Six thin plough discs of 1.5 mm stainless steel stand at a slant on a driven 12 mm shaft, and each needs a hub that holds it there. The angle between the disc's axis and the shaft is 46.9°. The disc has an oblong opening, 20 × 12.4 mm, for the shaft; its middle lies 0.8 mm from the disc's centre, toward the hub's long side. Discs follow at 60 mm, and the hubs face each other in pairs, so each has less than 30 mm along the shaft. The motor gives 5 N·m, or 10 N·m at its peak, and one jammed disc may take all of it. The hubs work in soil and must come off for a worn disc. Six are needed a year.

A bar sawn aslant gives the disc its angle with no bending or fixture in the field. The hub is 22 mm round, with a 12.1 mm bore and one end cut at 46.9°. The cut face surrounds the disc's opening with at least 3.9 mm of metal, where the disc is welded on. Disc and hub are both stainless, so the weld needs no coating in wet soil; 304 welds well.

A plain set screw could slip, so an M5 screw with a dog point goes into a hole in the shaft. At 10 N·m its 3.5 mm point takes 10,000/6 = 1,670 N, or 173 MPa in shear. It also fixes the disc's place and direction.

The tapped hole is on the long side of the slant, 15 mm behind the disc's centre, which keeps it clear of the weld. The hub is 22 mm long on its axis, so a facing pair leaves 16 mm between them.

The model, in OpenSCAD:

```openscad
// Disc hub.

$fn = 96;

plough_shaft_d = 12;
disc_angle = 45;
disc_tilt = 15;
disc_lean = acos(cos(disc_angle) * cos(disc_tilt));
disc_hub_d = 22;
disc_hub_l = 22;
disc_set_screw = 15;
eps = 0.01;

module hub() {
    difference() {
        cylinder(d = disc_hub_d, h = 2 * disc_hub_l, center = true);

        // shaft bore
        cylinder(r = plough_shaft_d / 2 + 0.05, h = 2 * disc_hub_l + 2 * eps, center = true);

        // leaning face for the disc
        rotate([0, disc_lean, 0])
            translate([-2 * disc_hub_l, -disc_hub_d, 0])
                cube([4 * disc_hub_l, 2 * disc_hub_d, 2 * disc_hub_l]);

        // set screw, from the bore out through the -x side
        translate([0, 0, -disc_set_screw])
            rotate([0, -90, 0])
                cylinder(r = 2.5, h = disc_hub_d);
    }
}

hub();
```
